This box on the side of a motor shelters the supply connections from dust and splashing water; 6,000 a year. Datum: centre of its underside, x toward the fan, y down, z outward.

- Frame: flat seat of bare metal, 46 wide, M4 threads at x ±34, y ±16. A 2 mm rubber gasket lies between and should end at 1.6. Winding leads enter through a 14 x 18 window at x 35.5.
- Terminal board: 54 x 36, centred at x −4, y −4, with two M4 screws 18 apart along x. With studs it stands 27 high.
- Cable: M16 x 1.5 gland facing −x, 10 mm cable, with an M4 earth screw for its fourth core. Earth must reach the frame.
- Lid: screwed on, sealed, removable.

The fan cover begins at x 51, and there is room out to z 50.

Bosses, stops and a thick gland wall on one thin shell call for a die casting in A380. It is 96 mm square, which ends 3 mm short of the fan cover, and 36 mm high: the board stands on two 6 mm posts above the 3 mm floor, and its studs end level with the rim.

Under the floor four stops, 7 mm across, are faced to 1.6 mm. They limit the gasket's squeeze, and as bare metal they carry the earth to the frame. The earth screw has its own boss with a faced seat. That boss comes within 1 mm of the wall at the floor; in an open gap, die steel so thin and 12 mm deep would soon burn away. So a web 8 mm wide joins boss and wall up to z 14, which is 1 mm below the seat and clear of its cutter. Beside the web the steel is about 3 mm thick at its thinnest.

Walls are 3 mm, but the gland's M16 thread needs more, so the wall there grows to about 7 mm, with a flat seat outside for its washer. The four corner bosses for the lid's M4 screws are cored from both ends, to keep the metal even and the castings sound.

CAD program (CadQuery, mm):

```python
"""Terminal box."""

import math
import cadquery as cq

TAP_DRILL = {4: 3.3, 5: 4.2, 6: 5, 8: 6.8, 16: 14.5}
PITCH = {4: 0.7, 5: 0.8, 6: 1, 8: 1.25, 16: 1.5}
CLEAR = {4: 4.5, 5: 5.5, 6: 6.6, 10: 11}


def lean(depth, angle):
    return depth * math.tan(math.radians(angle))


BOX_W = 96
BOX_H = 36
BOX_WALL = 3
BOX_CORNER = 8
GASKET_GAP = 1.6
BASE_STOP_D = 7
SCREW_THREAD = 10.3
PAD_THREAD = 7
BOX_BOSS_D = 10
BASE_SCREWS = [(x, y) for x in (-34, 34) for y in (-16, 16)]
LID_SCREW, BOX_CORE_D, BOX_CORE_Z = 41.5, 5.8, 23.5
LID_SCREWS = [(x, y) for x in (-LID_SCREW, LID_SCREW) for y in (-LID_SCREW, LID_SCREW)]
WINDOW_X, WINDOW_L, WINDOW_W, WINDOW_CORNER = 35.5, 14, 18, 4.5
GLAND_Y, GLAND_Z, GLAND_SEAT_X, GLAND_SEAT_D, GLAND_BOSS_X, GLAND_BOSS_W = 28, 21, -47.3, 22, -40, 22  # M16 x 1.5
EARTH, EARTH_Z = (2, 38), 15
EARTH_WEB_W, EARTH_WEB_Z = 8, 14  # its top stays below the cutter that faces the earth's seat
BOARD = (-4, -4)
BOARD_Z = 9
STUD_PITCH = 18
BOARD_SCREWS = [(BOARD[0] + x, BOARD[1]) for x in (-STUD_PITCH / 2, STUD_PITCH / 2)]


def rounded(length, width, corner):
    return cq.Sketch().rect(length, width).vertices().fillet(corner)


def drafted(d, start, end, angle):
    """A boss or core, d across at start, that narrows toward end."""
    height = abs(end - start)
    way = math.copysign(1, end - start)
    return cq.Solid.makeCone(d / 2, d / 2 - lean(height, angle), height, cq.Vector(0, 0, start), cq.Vector(0, 0, way))


def drill_depth(size, thread):
    """Depth of the full diameter under a blind thread."""
    return thread + 1.6 * PITCH[size]


def tapped(size, mouth, thread):
    """A tapped hole, down from its mouth, that ends in the point of its 140 degree drill."""
    r, full = TAP_DRILL[size] / 2, drill_depth(size, thread)
    return (
        cq.Workplane("XZ")
        .polyline([
            (0, mouth),
            (size / 2, mouth),
            (size / 2, mouth - thread),
            (r, mouth - thread),
            (r, mouth - full),
            (0, mouth - full - lean(r, 20)),
        ])
        .close()
        .revolve(360, (0, 0), (0, 1))
        .val()
    )


def placed(solid, points):
    """Copies of the solid at the points."""
    return cq.Workplane("XY").pushPoints(points).eachpoint(lambda loc: solid.moved(loc))


def box_room(wall, boss_d, inset=0):
    """The box's opening, round the four corner screws."""
    pitch = 2 * LID_SCREW + boss_d
    return (
        cq.Sketch()
        .rect(BOX_W - 2 * (wall + inset), BOX_W - 2 * (wall + inset))
        .rarray(pitch, pitch, 2, 2)
        .rect(2 * (boss_d + inset), 2 * (boss_d + inset), mode="s")
        .reset()
        .vertices(">X or <X or >Y or <Y")
        .fillet(1.8 - inset)
        .reset()
        .vertices(cq.selectors.BoxSelector((-40, -40, -1), (40, 40, 1)))
        .fillet(boss_d / 2 + inset)
        .reset()
    )


box = (
    cq.Workplane("XY", origin=(0, 0, BOX_H))
    .placeSketch(rounded(BOX_W, BOX_W, BOX_CORNER))
    .extrude(-BOX_H, taper=1)
)

room_h = BOX_H - BOX_WALL
room = (
    cq.Workplane("XY", origin=(0, 0, BOX_WALL))
    .placeSketch(
        box_room(BOX_WALL, BOX_BOSS_D - 1, lean(room_h, 1.7)),
        box_room(BOX_WALL, BOX_BOSS_D - 1).moved(cq.Location(cq.Vector(0, 0, room_h))),
    )
    .loft(ruled=True)
    .faces("<Z")
    .edges()
    .fillet(0.6)
)
box = box.cut(room)

# thick wall for the gland's thread
gland_l = GLAND_BOSS_X + BOX_W / 2 - 1
gland_boss = (
    cq.Workplane("XY", origin=(-BOX_W / 2 + 1.5 + gland_l / 2, GLAND_Y, BOX_WALL - 1))
    .placeSketch(rounded(gland_l, GLAND_BOSS_W + 2, 2.5))
    .extrude(GLAND_Z + GLAND_BOSS_W / 2 - BOX_WALL + 1, taper=1.7)
)
box = box.union(gland_boss)

box = box.union(placed(drafted(BOX_BOSS_D, BOX_WALL, BOARD_Z, 4), BOARD_SCREWS))

# stops for the gasket, left bare: on the frame's bare seat they carry the earth
box = box.union(placed(drafted(BASE_STOP_D, 0, -GASKET_GAP, 5), BASE_SCREWS))

# web from the earth's boss to the wall, where the die's steel would be too thin
web_l = BOX_W / 2 - 1.5 - EARTH[1]
earth_web = (
    cq.Workplane("XY", origin=(EARTH[0], EARTH[1] + web_l / 2, BOX_WALL - 1))
    .rect(EARTH_WEB_W, web_l)
    .extrude(EARTH_WEB_Z - BOX_WALL + 1, taper=1.7)
)
box = box.union(earth_web)
box = box.union(placed(drafted(BOX_BOSS_D, BOX_WALL, EARTH_Z, 3), [EARTH]))

# the corners are cored from below and tapped from above
corner_core = cq.Workplane(obj=drafted(BOX_CORE_D, 0, BOX_CORE_Z, 1.8)).faces(">Z").edges().fillet(1)
box = box.cut(placed(corner_core.val(), LID_SCREWS))
box = box.cut(placed(tapped(4, BOX_H, PAD_THREAD + 1), LID_SCREWS))

window = (
    cq.Workplane("XY", origin=(WINDOW_X, 0, BOX_WALL))
    .placeSketch(rounded(WINDOW_L + 0.6, WINDOW_W + 0.6, WINDOW_CORNER))
    .extrude(-BOX_WALL, taper=6)
)
box = box.cut(window)

base_holes = (
    cq.Workplane("XY", origin=(0, 0, -GASKET_GAP))
    .pushPoints(BASE_SCREWS)
    .circle(CLEAR[4] / 2)
    .extrude(BOX_WALL + GASKET_GAP)
)
board_holes = cq.Workplane("XY").pushPoints(BOARD_SCREWS).circle(4 / 2).extrude(BOARD_Z)
box = box.cut(base_holes).cut(board_holes)
box = box.cut(placed(tapped(4, EARTH_Z, SCREW_THREAD), [EARTH]))

gland_seat = cq.Workplane("YZ", origin=(GLAND_SEAT_X, GLAND_Y, GLAND_Z))
box = box.cut(gland_seat.circle(GLAND_SEAT_D / 2).extrude(-2))
gland_bore = cq.Workplane("YZ", origin=(GLAND_SEAT_X, GLAND_Y, GLAND_Z)).circle(16 / 2).extrude(10)
box = box.cut(gland_bore)

result = box
```
